Closing the neck of a fuel valve, this piece holds the spindle down against 140 N of lift and keeps rain out. Its rim is the datum, resting on a 37 mm lock washer whose lips are staked into whatever notches the rim offers, with a 1.5 mm punch radius. The neck's M32 x 1.5 thread reaches from 2.3 to 8.5 mm up, and its top is at 13.5 mm. A 16 mm thrust washer needs a flat face at 14.1 mm. The 10.7 mm spindle turns through and must not touch; it carries a wiper ring at 17 mm that seals in an 11 mm bore. The lever's hub begins at 19.5 mm. The cap is tightened by hand grip, stands in the weather, and is made 1,500 times a year.

The load is slight, so weight and weather decide: 6061-T6, turned from bar and anodised.

The inner face lies 14.1 mm up, which clears the neck's top by 0.6 mm, so the cap bears only on the two washers. Thread, face and 11 mm bore are cut in one chucking. The bore then runs true to the neck and keeps its 0.15 mm clearance round the spindle. A 3 mm relief above the thread lets the tool run out.

The outside is 41 mm, with a diamond knurl between 4 and 11 mm for the hand, and tapers to 37 mm at the rim to sit flush with the lock washer. Two opposite notches, 0.7 mm deep, take the washer's lips. A 14.5 mm boss lengthens the bore round the wiper ring and ends at 19 mm, just under the lever.

The part in FreeCAD (millimetres):

```python
"""Cap. The band between the two tapers is diamond knurled."""

import math
import FreeCAD as App
import Part
from FreeCAD import Vector

EDGE, END_CHAMFER = 0.4, 0.7
COLLAR_D = 37
COLLAR_TOP = 45
CAP_THREAD = 32
CAP_PITCH = 1.5
NOTCH_R, NOTCH_DEPTH = 1.5, 0.7  # locking notches in the rim
BUSH_L = 12
BUSH_Z = 41.5
CAP_BORE = 11
SHOULDER_T = 1.5
END_PLAY = 0.4
DISC_T = 4
WAVE_T = 0.2
THRUST_T = 1
LOCK_T = 1.5
CAP_D, CAP_H, KNURL_FROM, KNURL_TO = 41, 16.5, 4, 11
KNURL_GROOVES, KNURL_DEPTH, KNURL_SLANT = 80, 0.3, 30
CAP_BOSS_D, CAP_BOSS_H = 14.5, 2.5
CAP_NOTCH_ANGLE = -45
CAP_Z = COLLAR_TOP + LOCK_T
BUSH_TOP = BUSH_Z + BUSH_L
SHOULDER_Z = BUSH_TOP + WAVE_T + END_PLAY
DISC_Z = SHOULDER_Z + SHOULDER_T
DISC_TOP = DISC_Z + DISC_T
CEILING = DISC_TOP + THRUST_T - CAP_Z
CAP_THREAD_L = CEILING - 2 * CAP_PITCH  # inside of the cap
CAP_RELIEF_D = CAP_THREAD + EDGE
LEAD_IN_SLOPE = math.tan(math.radians(30))
CAP_MOUTH_R = CAP_BORE / 2 + END_CHAMFER * LEAD_IN_SLOPE
CAP_TOP = [(CAP_BOSS_D / 2 - EDGE, CAP_H + CAP_BOSS_H), (CAP_BOSS_D / 2, CAP_H + CAP_BOSS_H - EDGE), (CAP_BOSS_D / 2, CAP_H),
           (COLLAR_D / 2, CAP_H), (CAP_D / 2, KNURL_TO)]
CAP_SKIRT = [(COLLAR_D / 2, 0), (CAP_D / 2, KNURL_FROM)]

ORIGIN = Vector(0, 0, 0)
X_AXIS = Vector(1, 0, 0)
Z_AXIS = Vector(0, 0, 1)

profile = [(CAP_THREAD / 2, 0), *CAP_SKIRT, *CAP_TOP[::-1], (CAP_BORE / 2, CAP_H + CAP_BOSS_H), (CAP_BORE / 2, CEILING + END_CHAMFER),
           (CAP_MOUTH_R, CEILING), (CAP_RELIEF_D / 2, CEILING), (CAP_RELIEF_D / 2, CAP_THREAD_L), (CAP_THREAD / 2, CAP_THREAD_L)]
points = [Vector(r, 0, z) for r, z in profile]
cap = Part.Face(Part.makePolygon(points + points[:1])).revolve(ORIGIN, Z_AXIS, 360)

notch = Part.makeSphere(NOTCH_R).translated(Vector(COLLAR_D / 2, 0, NOTCH_DEPTH - NOTCH_R))
notches = [notch.rotated(ORIGIN, Z_AXIS, CAP_NOTCH_ANGLE + turn) for turn in (0, 180)]
cap = cap.cut(notches)

for slant in (KNURL_SLANT, -KNURL_SLANT):
    groove = (
        Part.makeBox(1, 1, CAP_H, Vector(0, 0, -CAP_H / 2))
        .rotated(ORIGIN, Z_AXIS, -45)
        .rotated(ORIGIN, X_AXIS, slant)
        .translated(Vector(CAP_D / 2 - KNURL_DEPTH, 0, (KNURL_FROM + KNURL_TO) / 2))
    )
    grooves = [groove.rotated(ORIGIN, Z_AXIS, i * 360 / KNURL_GROOVES) for i in range(KNURL_GROOVES)]
    cap = cap.cut(grooves)

result = cap.removeSplitter()
Part.show(result)
```
